At the open end of a motor's steel can, fourteen magnets have to be held at equal spacing while they are bonded, although neighbours pull at each other; 2,000 motors are built a year. From the can's mouth there is a recess of 47.6 mm diameter, 2.8 mm deep, then a 45.6 mm bore, and the magnets, 8 mm wide with their inner faces on a 41.6 mm circle, begin at 3.0 mm. The part must not short-circuit the magnets, and a resin lining with a 41.2 mm bore will later cover it, including 0.6 mm at the mouth, against sea water.

Anything magnetic between the poles would lead their flux astray, so this ring is 6061-T6, turned from tube and then milled and anodised.

The band is 47.5 mm across and 2.2 mm high. It stops on the recess's shoulder, which fixes its depth and leaves 0.6 mm for resin at the mouth. The 0.1 mm of play on the diameter is the glue line.

Fourteen fingers reach 3 mm further. The slots between them are 8.2 mm wide, 0.2 mm over a magnet, which leaves each finger about 1.2 mm wide inside and 2 mm outside. Their tips taper by 0.4 mm a flank at 30 degrees, so a magnet that is pulled aside still finds its slot.

The 42 mm bore stands 0.2 mm back from the magnets' faces, so the lining is 0.4 mm thick over the metal.

The model, in CadQuery:

```python
"""Magnet ring. Its origin is the middle of the band's outer face, 0.6 inside the can's mouth; z points into the can."""

import math
import cadquery as cq

EDGE_BREAK = 0.2
LEAD_IN = 0.3
CAN_BORE = 45.6  # its wall is the return path of the magnets' flux
POLES = 14
MAGNET_W = 8
MAGNET_T = 2
GLUE_LINE = 0.05
MAGNET_BORE = CAN_BORE - 2 * MAGNET_T
POCKET_PLAY = 0.2  # across a magnet and along it: a glue line, full of the epoxy that the magnet is bedded in, and shut in by the lining
MAGNET_SLOT_W = MAGNET_W + POCKET_PLAY
RING_SEAT_D, RING_SEAT_H = 47.6, 2.8  # in the can's mouth: the magnet ring stops on its shoulder
RING_RECESS = 0.6  # resin covers the ring so deep, flush with the can's end
RING_H = RING_SEAT_H - RING_RECESS
RING_D, FINGER_D = RING_SEAT_D - 2 * GLUE_LINE, CAN_BORE - 2 * GLUE_LINE
RING_BORE = 42
FINGER_H = 3
TAPER_W, TAPER_ANGLE = 0.4, 30  # on both flanks of each finger's tip


def magnet_slots():
    """Fourteen gaps through a rim that ends at z = 0, which leave the tapered fingers that space the magnets."""
    half, taper_h = MAGNET_SLOT_W / 2, TAPER_W / math.tan(math.radians(TAPER_ANGLE))
    flank = [(half + TAPER_W, 0), (half, -taper_h), (half, -FINGER_H)]
    slot = (
        cq.Workplane("YZ", origin=((MAGNET_BORE + MAGNET_T) / 2, 0, 0))
        .polyline([(-y, z) for y, z in flank] + flank[::-1])
        .close()
        .extrude(MAGNET_T, both=True)
    )
    return (
        cq.Workplane("XY")
        .polarArray(0, 0, 360, POLES)
        .eachpoint(lambda loc: slot.val().moved(loc))
    )


tips = RING_H + FINGER_H
ring = (
    cq.Workplane("XY")
    .circle(RING_D / 2)
    .extrude(RING_H)
    .edges("%CIRCLE")
    .chamfer(EDGE_BREAK)
    .faces(">Z")
    .workplane()
    .circle(FINGER_D / 2)
    .extrude(FINGER_H)
    .faces(">Z")
    .edges()
    .chamfer(LEAD_IN)
    .faces(">Z")
    .workplane()
    .hole(RING_BORE)
    .faces("<Z")
    .edges(cq.selectors.RadiusNthSelector(0))
    .chamfer(EDGE_BREAK)
)

result = ring.cut(magnet_slots().translate((0, 0, tips)))
```
